- Job: the measuring cylinder and hand grip of a disposable 10 mL syringe. Positions are from the nozzle's tip.
- Piston: flat-faced rubber, ribs 15.5 mm free, running in a parallel 15.0 mm bore. It rests at 12.6 mm, the zero mark.
- A 14.8 mm plastic disc follows, 7.5 to 8.4 mm behind the piston's face. Stop it after about 71 mm of travel; it must still push in once from the open end.
- Hub: ISO 80369-7 male lock. Tip 3.925 to 3.990 mm, 6% taper, 2.1 mm or more proud; two-start thread, 8.0 over 7.0 mm, 5 mm lead.
- Marks every 0.2 mL; contents visible; at most 0.10 mL left inside.
- 3 bar inside, briefly 5.7 bar if the nozzle is blocked; two fingers react a 100 N thumb push.
- Must not roll on a 10 degree slope; pocket 35 mm wide.
- One ethylene oxide cycle at 60 °C.
- 20 million a year.

The contents must show and the part is thrown away, so I mould it in clear medical polypropylene. The wall is 0.85 mm; at 5.7 bar it sees only 5 MPa. The bore has no draft, so the piston's squeeze and the dose stay even, and it comes off a polished core in a straight pull.

To stop the 14.8 mm disc I put a bead in the mouth, 14.5 mm clear. It is 0.25 mm high, low enough to strip off the core. The mouth flares to 16.4 mm to take the 15.5 mm ribs.

The thread ridges are too deep to strip, so their core unscrews. The collar is cored up into the end cone to keep the floor thin. The floor is flat where the piston lands and dished toward the nozzle, which leaves 0.07 mL.

The flange is a 31 mm round, for even shrinkage round the mouth, with four flats against rolling. Foil lines, 1.13 mm apart, sink 0.02 mm into the tube.

CAD program (FreeCAD, mm):

```python
"""Barrel."""

import FreeCAD as App
import Part
from FreeCAD import Vector
from math import asin, degrees, pi, radians, sin, tan

BORE, BARREL_D, BARREL_L = 15.0, 16.7, 96.0  # ISO 7886-1 leaves the bore to the maker; the tube is parallel inside and out
SHOULDER_Z, ZERO_Z = 11.5, 12.6  # where the tube meets the end cone outside, and the floor inside
CONE = tan(radians(20))
DISH_D, DISH_DEPTH = 12.0, 0.5  # the floor drains to the nozzle inside the stopper's seat; dead space 0.07 mL
FLANGE_L, FLANGE_T, FLANGE_EDGE = 29.6, 1.6, 0.2
FLANGE_D = 31.0
FLANGE_Z = BARREL_L - FLANGE_T
BEAD_D, BEAD_L = 14.5, 2.4  # retaining ring, low enough to strip off its core
BEAD_Z = FLANGE_Z - BEAD_L / 2
MOUTH_D, MOUTH_EDGE = 16.4, 0.5  # lead-in, wider than the stopper's ribs
BLEND = 0.3  # inside corners of the mouldings
TIP_D, TAPER, TIP_PROUD = 3.96, 0.06, 2.2  # the tip stands 2.1 proud at the least
TIP_EDGE, COLLAR_CHAMFER = 0.2, 0.3  # lead-ins for the hub
CHANNEL_TIP_D, CHANNEL_ROOT_D = 2.1, 2.4
COLLAR_D, THREAD_D, CREST_D = 9.5, 8.0, 7.0
ROOF_Z = 11.0  # the collar is cored up into the end cone, which keeps the floor thin
NOZZLE_ROOT_D = TIP_D + TAPER * ROOF_Z
PITCH, STARTS, THREAD_Z, THREAD_TURNS = 2.5, 2, 2.7, 1.8
LEAD = PITCH * STARTS
RIDGE_ROOT, RIDGE_CREST, RIDGE_SUNK = 1.0, 0.4, 0.1
VOLUME_ML, LINES_PER_ML = 10, 5
ML = 1000 / (pi * BORE**2 / 4)  # travel for one millilitre
STROKE = VOLUME_ML * ML
LONG_LINE, SHORT_LINE, LINE_W = 9.0, 5.0, 0.4
LINE_DEPTH = 0.02  # the tube is moulded smooth; the hot foil that prints the lines sinks them this far
SEAM = -94  # degrees; the tube's outer face starts and ends within the graduation

ORIGIN, X, Z = Vector(0, 0, 0), Vector(1, 0, 0), Vector(0, 0, 1)


def outer_cone(d):
    """The point (r, z) at diameter d on the outside of the barrel's end."""
    return d / 2, SHOULDER_Z - (BARREL_D - d) / 2 * CONE


def outline(points, radii):
    """Edges along the points (r, z) in the XZ plane, rounded at the points that have a radius."""
    corners = [Vector(r, 0, z) for r, z in points]
    edges, start = [], corners[0]
    for i in range(1, len(corners) - 1):
        corner, end = corners[i], corners[i]
        radius = radii.get(points[i])
        if radius:
            back = (corners[i - 1] - corner).normalize()
            ahead = (corners[i + 1] - corner).normalize()
            half_angle = back.getAngle(ahead) / 2
            setback = radius / tan(half_angle)
            first, end = corner + back * setback, corner + ahead * setback
            middle = corner + (back + ahead).normalize() * (radius / sin(half_angle) - radius)
            edges.append(Part.LineSegment(start, first).toShape())
            edges.append(Part.Arc(first, middle, end).toShape())
        else:
            edges.append(Part.LineSegment(start, corner).toShape())
        start = end
    edges.append(Part.LineSegment(start, corners[-1]).toShape())
    return edges


def polygon(points, radii={}):
    """A face in the XZ plane with these corners (r, z)."""
    return Part.Face(Part.Wire(outline([*points, points[0]], radii)))


def lock_thread():
    """Two right-hand ridges, rooted in the collar's wall, that start with a round end and run out into the barrel's end."""
    root, crest = THREAD_D / 2 + RIDGE_SUNK, CREST_D / 2
    section = [(crest, -RIDGE_CREST / 2), (root, -RIDGE_ROOT / 2), (root, RIDGE_ROOT / 2), (crest, RIDGE_CREST / 2)]
    faces = [polygon(section), polygon(section).translated(Z * (LEAD * THREAD_TURNS)).rotated(ORIGIN, Z, 360 * THREAD_TURNS)]
    for turns in (0, THREAD_TURNS / 2):
        helices = []
        for r, z in section:
            helix = Part.makeHelix(LEAD, LEAD * THREAD_TURNS / 2, r)
            helices.append(helix.translated(Z * (z + LEAD * turns)).rotated(ORIGIN, Z, 360 * turns).Edges[0])
        for i in range(len(helices)):
            faces.append(Part.makeRuledSurface(helices[i - 1], helices[i]))
    skin = Part.makeCompound(faces)
    skin.sewShape()
    ridge = Part.Solid(skin.Shells[0])

    round_end = polygon([(crest, 0), (root, 0), (root, RIDGE_ROOT / 2), (crest, RIDGE_CREST / 2)]).revolve(ORIGIN, X, 180)
    ridge = round_end.fuse(ridge)
    thread = []
    for start in range(STARTS):
        place = App.Placement(Vector(0, 0, THREAD_Z), App.Rotation(Z, 360 * start / STARTS - 90))
        thread.append(ridge.transformed(place.toMatrix()))
    return thread


def graduation():
    """Lines across the front of the tube, which divide the stroke evenly."""
    lines = []
    divisions = VOLUME_ML * LINES_PER_ML
    low_r, high_r = BARREL_D / 2 - LINE_DEPTH, BARREL_D / 2 + LINE_DEPTH
    for i in range(divisions + 1):
        length = SHORT_LINE if i % LINES_PER_ML else LONG_LINE
        half_arc = degrees(asin(length / BARREL_D))
        z = ZERO_Z + i * STROKE / divisions
        section = polygon([(low_r, z - LINE_W / 2), (high_r, z - LINE_W / 2), (high_r, z + LINE_W / 2), (low_r, z + LINE_W / 2)])
        lines.append(section.revolve(ORIGIN, Z, 2 * half_arc).rotated(ORIGIN, Z, -90 - half_arc))
    return lines


def barrel_room():
    """The bore with its bead and round-lipped lead-in, the dished floor and the nozzle's channel."""
    r, bead_low, lip, throat = BORE / 2, BEAD_Z - BEAD_L / 2, (MOUTH_D / 2, BARREL_L), (CHANNEL_ROOT_D / 2, ZERO_Z - DISH_DEPTH)
    edges = outline([(r, FLANGE_Z), lip, (MOUTH_D / 2 + FLANGE_T, BARREL_L), (0, BARREL_L + FLANGE_T), (0, 0), (CHANNEL_TIP_D / 2, 0),
                     throat, (DISH_D / 2, ZERO_Z), (r, ZERO_Z), (r, bead_low)],
                    {throat: BLEND, (r, ZERO_Z): BLEND, lip: MOUTH_EDGE})
    edges.append(Part.Arc(Vector(r, 0, bead_low), Vector(BEAD_D / 2, 0, BEAD_Z), Vector(r, 0, FLANGE_Z)).toShape())
    return Part.Face(Part.Wire(edges)).revolve(ORIGIN, Z, 360)


def barrel_moulding():
    """The barrel as it leaves the mould, with a smooth tube."""
    thread, room = lock_thread(), barrel_room()
    nozzle_root, thread_root, collar_root = (NOZZLE_ROOT_D / 2, ROOF_Z), (THREAD_D / 2, ROOF_Z), outer_cone(COLLAR_D)

    # finger flange
    flange = Part.makeCylinder(FLANGE_D / 2, FLANGE_T, Vector(0, 0, FLANGE_Z))
    flange = flange.common(Part.makeBox(FLANGE_L, FLANGE_L, FLANGE_T, Vector(-FLANGE_L / 2, -FLANGE_L / 2, FLANGE_Z)))
    flange = flange.makeFillet(FLANGE_EDGE, [e for e in flange.Edges if abs(e.CenterOfMass.z - FLANGE_Z) < 1e-4])

    # Luer cone, collar, end cone and tube
    section = polygon([(0, 0), (TIP_D / 2, 0), nozzle_root, thread_root, (THREAD_D / 2, TIP_PROUD), (COLLAR_D / 2, TIP_PROUD),
                       collar_root, outer_cone(BARREL_D), (BARREL_D / 2, BARREL_L), (0, BARREL_L)],
                      {nozzle_root: BLEND, thread_root: BLEND, collar_root: BLEND, (TIP_D / 2, 0): TIP_EDGE})
    tube = section.revolve(ORIGIN, Z, 360).rotated(ORIGIN, Z, SEAM)
    barrel = flange.fuse(tube).removeSplitter()
    under_flange = [e for e in barrel.Edges if abs(e.CenterOfMass.z - FLANGE_Z) < 1e-4]
    barrel = barrel.makeFillet(BLEND, [max(under_flange, key=lambda e: e.Length)])
    barrel = barrel.cut(room).removeSplitter()
    barrel = barrel.fuse(thread)

    # chamfer on the collar and the ridges' starts
    r = THREAD_D / 2 + COLLAR_CHAMFER
    chamfer = polygon([(r, TIP_PROUD), (r - RIDGE_ROOT, TIP_PROUD + RIDGE_ROOT), (r - RIDGE_ROOT, TIP_PROUD - RIDGE_ROOT)])
    return barrel.cut(chamfer.revolve(ORIGIN, Z, 360))


moulding, scale_lines = barrel_moulding(), graduation()

result = moulding.cut(scale_lines)
Part.show(result)
```
